- Sliding bolt that locks a removable guard under a floor robot; worked by one finger from below.
- Datum (mm): floor z 0, x left, y rearward.
- Slides along x on the guard's bed at z 8.4. A 5 mm post at (−69, 23.25) guides it, with a washer over it at z 10.6. Travel 5.5 toward +x.
- Knob opening in the guard: x −89 to −78.5, y 19.3 to 27.2; nothing may hang below z 4.5.
- Bolt's window in the guard's wall, x −97.6 to −95.7: y 21.85 to 26.65, z 10.65 to 13.95. Beyond it, from x −98 to −100.2, a fixed sill at z 10.75 carries the bolt.
- Must click in by itself as the guard is pushed up.
- Compression spring, 4.2 inside, axis z 11, between x −62.5 and −47: 1.9 N shut.
- Holds 25 N; hair and grit.
- Needed: 100,000 a year.

Acetal slides on the guard's plastic without grease and springs back from knocks. Plate, bolt, knob and spring peg come as one moulding.

The plate is 2 mm thick, which leaves 0.2 mm under the washer. A slot 5.3 mm wide runs along the post, with 0.15 mm to spare at each end, so the knob meets the ends of its opening first and they are the stops.

The bolt reaches x −100, 2 mm over the sill. Its upper edge is bevelled at 45° as far as x −97.4, so that the sill pushes it back as the guard goes up. The guard can shift by the 0.4 mm between its wall and the sill. If the bevel ended at x −98, level with the sill's edge, up to 0.4 mm of the bolt's flat top would then strike the sill, and the catch wouldn't click in; the 0.6 mm more leaves 0.2 mm to spare. The bolt is still 2.8 mm high at the guard's wall. At 25 N, with a lever of 1.4 mm from there, the section of 4.5 × 2.8 mm sees 25 × 1.4 / 5.88 = 6 MPa.

The knob is 5 mm long, because the opening is 10.5 mm and 5.5 mm of that is travel. It ends at z 4.7, inside the guard's underside, and is cored from above to keep its walls even. At the tail a small lug carries a 3.4 mm peg that centres the spring.

The part in OpenSCAD (millimetres):

```openscad
// Guard catch.

$fn = 96;

DRAFT = 0.6;
SKIN = 2.0;
SMALL_BOSS = 5.0;
GUARD = [-97.6, -29.3, 86.8, 29.8];
GUARD_Z = 4.5;
CATCH_WINDOW = [-89, 19.3, -78.5, 27.2];
KNOB_L = 5;
CATCH_Z = 8.4;
CATCH_BOLT = [22, 10.8, 26.5, 13.8];  // the bolt's y and z
CATCH_TIP_X = -100;
CATCH_POST_X = -69;
CATCH_TAIL_X = -62.5;

CATCH_Y = (CATCH_WINDOW[1] + CATCH_WINDOW[3]) / 2;
CATCH_TRAVEL = CATCH_WINDOW[2] - CATCH_WINDOW[0] - KNOB_L;
CATCH_SPRING_Z = CATCH_Z + 2.6;

x0 = CATCH_WINDOW[0];
y0 = CATCH_WINDOW[1];
y1 = CATCH_WINDOW[3];
top = CATCH_Z + SKIN;
back = GUARD[0] + 2.1;
heel = GUARD[0] + 6;
eps = 0.01;

module plate() {
    translate([back, y0 - 0.8, CATCH_Z])
        cube([CATCH_TAIL_X - back, y1 - y0 + 1.3, SKIN]);
}

// The knob narrows downwards, its rounded corners with it.
module knob() {
    r = 0.6;
    z = GUARD_Z + 0.2;
    h = CATCH_Z - z;
    hull()
        for (x = [x0 + 0.02 + r, x0 + KNOB_L - 0.02 - r], y = [y0 + 0.15 + r, y1 - 0.15 - r])
            translate([x, y, z])
                cylinder(h = h + eps, r1 = r - h * tan(DRAFT), r2 = r + eps * tan(DRAFT));
}

module knob_pocket() {
    z = GUARD_Z + 2;
    h = top - z;
    mouth = [KNOB_L - 3, y1 - y0 - 3.2];
    lean = 2 * tan(DRAFT);
    bottom = [mouth[0] - h * lean, mouth[1] - h * lean];
    above = [mouth[0] + eps * lean, mouth[1] + eps * lean];
    translate([x0 + KNOB_L / 2, CATCH_Y, z])
        linear_extrude(height = h + eps, scale = [above[0] / bottom[0], above[1] / bottom[1]])
            square(bottom, center = true);
}

module bolt() {
    v0 = CATCH_BOLT[0];
    z0 = CATCH_BOLT[1];
    v1 = CATCH_BOLT[2];
    z1 = CATCH_BOLT[3];
    // ramped at 45 degrees to past the sill's edge, so that the guard clicks in
    translate([0, v1, 0])
        rotate([90, 0, 0])
            linear_extrude(height = v1 - v0)
                polygon([
                    [CATCH_TIP_X, z0], [back, z0], [back, top - eps], [heel, top - eps],
                    [heel, z1], [CATCH_TIP_X + 2.6, z1], [CATCH_TIP_X, z0 + 0.4]
                ]);
}

// The wall at the tail and the pin that holds the spring.
module spring_seat() {
    translate([CATCH_TAIL_X - 2, CATCH_Y - 2.8, top - eps])
        cube([2, 5.6, CATCH_SPRING_Z + 2.4 - top + eps]);
    translate([CATCH_TAIL_X - eps, CATCH_Y, CATCH_SPRING_Z])
        rotate([90, 0, 90])
            cylinder(h = 4 + eps, d = 3.4);
}

module post_slot() {
    hull()
        for (x = [CATCH_POST_X - CATCH_TRAVEL, CATCH_POST_X])
            translate([x, CATCH_Y, CATCH_Z - eps])
                cylinder(h = SKIN + 2 * eps, d = SMALL_BOSS + 0.3);
}

module guard_catch() {
    difference() {
        union() {
            plate();
            knob();
            bolt();
            spring_seat();
        }
        knob_pocket();
        post_slot();
    }
}

guard_catch();
```
